Cover for the electronics of a vacuum gauge; heights from its lower rim, plan positions from the axis.
- It continues a body 65 mm round with four 4.5 mm grip flutes on the diagonals. A locating lip inside the joint reaches 1.5 mm up, 2.2 mm inside the outline. The rim must hang free.
- Control board: 55 mm in diameter, top at 41.7. M3 threads lie below it at (±20.1, −3.9), for M3 x 8 screws with 5.6 mm heads.
- RJ45 socket facing up: body 15.5 x 16.5 mm centred at (0, −19), top at 41.6. Its mouth runs from y = −15.2 outwards, latch side outermost. Fingers must reach the latch.
- Two 3.5 mm buttons at (9.8, 4.7) and (19, 4.7), tops at 52.7, worked with a pen only.
- A 0.25 mm label covers the screws.
- At most 67 mm tall. IP40, flame-retardant, pulled by hand with up to 50 N. 5,000 a year; tools open straight.

This shape at 5,000 a year suits moulding, in flame-retardant PC-ABS with 2 mm walls. The cup is 53 mm tall and narrows by 2.5° a side, and the flutes fade out upwards, so it leaves a straight tool.

Two bosses reach down to the control board and carry the cup, so the rim hangs free. Their wells are 6.2 mm wide for the screw heads. Each screw passes 2 mm of floor and the board before it enters its thread.

The cable socket lies 11.4 mm below the top. A recess 29.5 mm wide, open to the side, brings the surface down by 9.5 mm and gives fingers room at the latch. Its 1.5 mm ledge ends 0.4 mm above the socket, and the window in it follows plug and latch.

The buttons end 0.3 mm below the top in 4.1 mm holes, so a flat palm rests on the cover. A 0.25 mm recess sets the label flush over the wells.

The part in CadQuery (millimetres):

```python
"""Electronics housing."""

import math
import cadquery as cq

M3_CLEAR = 3.2
BREAK = 0.3
HEIGHT, CUP_D, CUP_Z, BASE_H, BAND_T, WALL, DRAFT = 106, 65, 14, 37, 1.5, 2, 1
BAND_Z = CUP_Z + BASE_H
SEAM = 0.5
COVER_Z = BAND_Z + BAND_T + SEAM
COVER_H = HEIGHT - COVER_Z
FLUTE_RISE, FLUTE_ANGLE = 4.5, 21
COVER_FORM = dict(height=COVER_H, taper=2.5, flute=43, edge=5)
RECESS_W, RECESS_Y, RECESS, LEDGE_T = 29.5, -13.7, 9.5, 1.5
WINDOW_W, WINDOW_L, WINDOW_Y, LATCH_W, LATCH_L = 12.4, 8.4, -15, 7.6, 12
LABEL_D, LABEL_FRONT, LABEL_BACK, LABEL_T = 49, -9.8, 20.3, 0.25
BUTTONS, BUTTON_HOLE = [(9.8, 4.7), (19, 4.7)], 4.1
WELL_D, ROOT_R = 6.2, 0.5
COLLAR_Z = 13
COLLAR_T = 5
FLOOR_T = 2.5
WASHER_Z = COLLAR_Z + COLLAR_T + FLOOR_T
POLE_T = 2
MAGNET_T = 17
POLE_Z = WASHER_Z + POLE_T + 2 * MAGNET_T
COLUMN_PLACES = ((20.5, -11), (20.5, 191), (23.5, 90))
PILLAR_L = 20
STANDOFF_L = 15
BOARD_T = 1.6
POWER_Z = POLE_Z + PILLAR_L
CONTROL_Z = POWER_Z + BOARD_T + STANDOFF_L


def tan(angle):
    return math.tan(math.radians(angle))


def polar(radius, angle):
    return radius * math.cos(math.radians(angle)), radius * math.sin(math.radians(angle))


COLUMNS = [polar(*place) for place in COLUMN_PLACES]
WELLS = COLUMNS[:2]


def fluted(radius, z, along=0):
    """A circle with four raised flutes on the diagonals; along runs from 0 at the lower rim to 1 at their tips."""
    fade = max(1 - along**2, 0)
    rise, half = FLUTE_RISE * fade**1.2, FLUTE_ANGLE * (0.4 + 0.6 * fade)
    points = [
        cq.Vector(*polar(radius + rise * math.cos(min(abs(a % 90 - 45) / half, 1) * math.pi / 2) ** 2, a + 90), z)
        for a in range(0, 360, 5)
    ]
    spline = cq.Edge.makeSpline(points, periodic=True, parameters=list(range(len(points) + 1)))
    return cq.Wire.assembleEdges([spline])


def cup_form(height, taper, flute, edge, inset=0):
    levels = [(height - inset) * k / 12 for k in range(13)]
    form = cq.Solid.makeLoft([fluted(CUP_D / 2 - inset - z * tan(taper), z, z / flute) for z in levels])
    return cq.Workplane(obj=form).edges(">Z").fillet(edge - inset)


def label_recess(margin=0):
    r, front, back = LABEL_D / 2 + margin, LABEL_FRONT - margin, LABEL_BACK + margin
    front_x, back_x = math.sqrt(r**2 - front**2), math.sqrt(r**2 - back**2)
    return (
        cq.Workplane(origin=(0, 0, COVER_H))
        .moveTo(-front_x, front)
        .lineTo(front_x, front)
        .threePointArc((r, 0), (back_x, back))
        .lineTo(-back_x, back)
        .threePointArc((-r, 0), (-front_x, front))
        .close()
        .extrude(-LABEL_T)
        .edges("|Z")
        .fillet(1)
    )


def socket_recess(wall=0, floor=0):
    outline = cq.Sketch().rect(RECESS_W + 2 * wall, CUP_D / 2).vertices().fillet(0.5 + wall)
    return (
        cq.Workplane(origin=(0, RECESS_Y + wall - CUP_D / 4, COVER_H - RECESS - floor))
        .placeSketch(outline)
        .extrude(RECESS + floor + 1, taper=-2 * DRAFT)
        .faces("<Z")
        .edges()
        .fillet(0.4 + floor)
    )


def well_cones(radius, z):
    depth = COVER_H - z
    cone = cq.Solid.makeCone(radius, radius + depth * tan(DRAFT), depth)
    return cq.Workplane(origin=(0, 0, z)).pushPoints(WELLS).eachpoint(cone)


WELL_FLOOR = CONTROL_Z + BOARD_T + WALL - COVER_Z


def electronics_housing_outside():
    # clears an RJ45 plug and its latch
    window = (
        cq.Workplane(origin=(0, WINDOW_Y, COVER_H - RECESS))
        .polyline([
            (-WINDOW_W / 2, 0),
            (-WINDOW_W / 2, -WINDOW_L),
            (-LATCH_W / 2, -WINDOW_L),
            (-LATCH_W / 2, -LATCH_L),
            (LATCH_W / 2, -LATCH_L),
            (LATCH_W / 2, -WINDOW_L),
            (WINDOW_W / 2, -WINDOW_L),
            (WINDOW_W / 2, 0),
        ])
        .close()
        .extrude(-LEDGE_T)
        .edges("|Z")
        .fillet(0.5)
    )
    return (
        cup_form(**COVER_FORM)
        .cut(socket_recess())
        .cut(window)
        .cut(label_recess(margin=BREAK))
        .copyWorkplane(cq.Workplane(origin=(0, 0, COVER_H)))
        .pushPoints(BUTTONS)
        .hole(BUTTON_HOLE, WALL)
        # screw wells under the label
        .cut(well_cones(WELL_D / 2, WELL_FLOOR))
        .copyWorkplane(cq.Workplane(origin=(0, 0, WELL_FLOOR)))
        .pushPoints(WELLS)
        .hole(M3_CLEAR, WALL)
    )


def electronics_housing_room():
    boss_r = WELL_D / 2 + 0.6 * WALL
    return (
        cup_form(**COVER_FORM, inset=WALL)
        .cut(socket_recess(WALL, LEDGE_T))
        .cut(well_cones(boss_r, WELL_FLOOR - WALL))
        .faces(">Z")
        .edges("%CIRCLE")
        .filter(lambda e: abs(e.Center().y - WELLS[0][1]) < 0.1)
        .fillet(ROOT_R)
    )


result = electronics_housing_outside().cut(electronics_housing_room())
```
